The elbow of a robot arm has a round opening on each side, and both need a lid that the plant's fitters can take off.

- Each lid lies in a round recess 108 mm across, with four M3 threads on a 90 mm circle. The recess is 4 mm deep toward the upper arm, but only 2 mm round the arm's rounded end, where the side falls away.
- On the left, the recess surrounds an 82 mm opening with a moving cable loop behind it.
- On the right, a steel disc lies flush with the recess floor. Eight M6 screw heads on a 34 mm circle stand 1 mm proud of it.
- No working load; it must stand knocks and keep oily dust out.
- It shows, and should have no edge that catches a sleeve.
- 120 a year for 60 arms.

One lid can serve both sides if it is hollow underneath, so I draw a single shape. A mould would not pay for 120 a year. I print it in PA12 powder, which is tough enough for knocks, and paint it.

It is 107 mm across, 0.5 mm clear of the recess all round, which leaves room for paint. The rim is 4 mm high, and its upper edge is rounded to a radius of 3 mm. From there a shallow dome rises to 7.5 mm in the middle. The underside is hollowed within 80 mm, 2.5 mm deep near the edge and 4 mm at the centre. That clears the proud screw heads on the right and leaves 3.5 mm of material at the centre.

The four screw heads are sunk to 2 mm above the seat, so nothing stands out of the dome.

The rounding is there for the sleeves. The rim ends level with the arm's side only toward the upper arm; round the rounded end it stands 2 mm proud, and a small, steep bevel of 1 mm would catch a sleeve there. The rounding starts 1 mm above the seat, so all that stands proud is round, and it ends 2.3 mm outside the sunk screw holes.

The part in OpenSCAD (millimetres):

```openscad
// Elbow cover.

$fn = 180;
eps = 0.01;

clearance = 3.4;  // M3, ISO 273
head_bore = 6.4;

cover_d = 107;
disc_pcd = 90;
hatch_d = 82;

COVER_SCREWS = 4;
COVER_RIM = 4;

edge = 3;  // radius of the rim's upper edge, which stands proud round the arm's end
crown = 3.5;  // rise of the domed top above the rim

r = cover_d / 2;
dome_r = (pow(r - edge, 2) + pow(crown, 2)) / (2 * crown);
dome_angle = asin((r - edge) / dome_r);
edge_steps = 24;
dome_steps = 32;


// Places children on a bolt circle.
module ring(diameter, count, start = 0) {
    for (k = [0 : count - 1])
        rotate([0, 0, start + 360 * k / count])
            translate([diameter / 2, 0, 0])
                children();
}

// A cylinder from z0 to z1.
module bore(d, z0, z1) {
    translate([0, 0, z0])
        cylinder(d = d, h = z1 - z0);
}

module profile() {
    polygon(concat(
        [
            [0, COVER_RIM],
            [hatch_d / 2 - 4, 2.5],
            [hatch_d / 2 - 1, 0],
            [r, 0]
        ],
        // rounded upper edge of the rim
        [for (i = [0 : edge_steps])
            let (a = 90 * i / edge_steps)
            [r - edge + edge * cos(a), COVER_RIM - edge + edge * sin(a)]],
        // domed top, from the rim to the axis
        [for (i = [dome_steps - 1 : -1 : 0])
            let (a = dome_angle * i / dome_steps)
            [dome_r * sin(a), COVER_RIM + crown - dome_r * (1 - cos(a))]]
    ));
}

module cover() {
    difference() {
        rotate_extrude()
            profile();
        ring(disc_pcd, COVER_SCREWS, 45) {
            union() {
                bore(head_bore, 2, 10);
                bore(clearance, -eps, 2 + eps);
            }
        }
    }
}

cover();
```
